Side brushes at the nose of a cleaning robot sweep litter inward. The hub joins bought bristle tufts to the gearmotor's shaft. Heights are from the floor.

- Shaft: upright, 6 mm, its end at 25 mm. A flat 2.5 mm from the axis covers its lowest 15 mm. The end has an M3 thread, 9 mm deep.
- The motor's housing is above it, underside at 42 mm.
- Tufts: nylon, 4 mm thick at the root and 66 mm long, spreading to about 6.6 mm at the tip. They are bonded in.
- Free tips should reach 3 to 5 mm below floor level, so that they press lightly, and sweep a circle of at least 115 mm.
- 150 rpm; 0.5 N m, or 0.7 N m when jammed.
- Wet grit. The hub must come off for a new brush.
- 600 a year, in either direction of turn.

Sloping tuft holes all round a D-shaped bore would need a slide for each hole in a mould. At 600 a year I print the hub from PA12 powder, which takes any direction of hole and stands water.

Six holes of 4.1 mm slope 30° below level. They start 10 mm above the hub's underside, which is at 22 mm. A 66 mm tuft drops 33 mm, and its spread tip reaches about 4 mm below the floor. The circle is 2 × (6 + 66 × 0.866) = 126 mm.

The hub is 28 mm across, so each tuft is held over about 9 mm. Nearly 2 mm of nylon stays between tuft and shaft.

The D bore has 0.1 mm of play and 13 mm of grip on the shaft. Under it a 3 mm floor takes the M3 screw. Whether the flat stands repeated jams is to be tested. The top, at 38 mm, clears the housing by 4 mm.

CAD program (build123d, mm):

```python
"""Brush hub. z = 0 is its underside, 22 mm above the floor."""

from build123d import *

UP = (0, 0, 1)
CUT = Mode.SUBTRACT
TUFTS = 6
TUFT_SLOPE = 30
TUFT_ROOT = 14


def profile(*corners):
    """A closed outline through corners (u, v) or (u, v, radius)."""
    with BuildSketch() as sketch:
        with BuildLine():
            Polyline(*[corner[:2] for corner in corners], close=True)
        make_face()
        for u, v, radius in [corner for corner in corners if len(corner) > 2 and corner[2] > 0]:
            fillet(sketch.vertices().sort_by_distance((u, v, 0))[0], radius)
    return sketch.sketch


def turned(*corners, way=UP, mode=Mode.ADD):
    """Revolves corners (radius, distance along the axis) about an axis through the origin."""
    axis = Plane((0, 0, 0), z_dir=way)
    revolve(Plane((0, 0, 0), x_dir=axis.x_dir, z_dir=-axis.y_dir) * profile(*corners), Axis((0, 0, 0), way), mode=mode)


def tuft_places():
    return [Rot(0, 0, 360 * k / TUFTS) * Pos(6, 0, 10) * Rot(0, 90 + TUFT_SLOPE, 0) for k in range(TUFTS)]


with BuildPart() as hub:
    turned((1.7, 0), (14, 0, 1.5), (14, 12), (9, 16), (1.7, 16))
    with BuildSketch(Plane.XY.offset(3)):  # for the 6 mm D-shaft
        Circle(3.1)
        with Locations((4.6, 0)):
            Rectangle(4, 8, mode=CUT)
    extrude(amount=13, mode=CUT)
    with Locations(*tuft_places()):
        Cylinder(2.05, TUFT_ROOT, align=(Align.CENTER, Align.CENTER, Align.MIN), mode=CUT)

result = hub.part
```
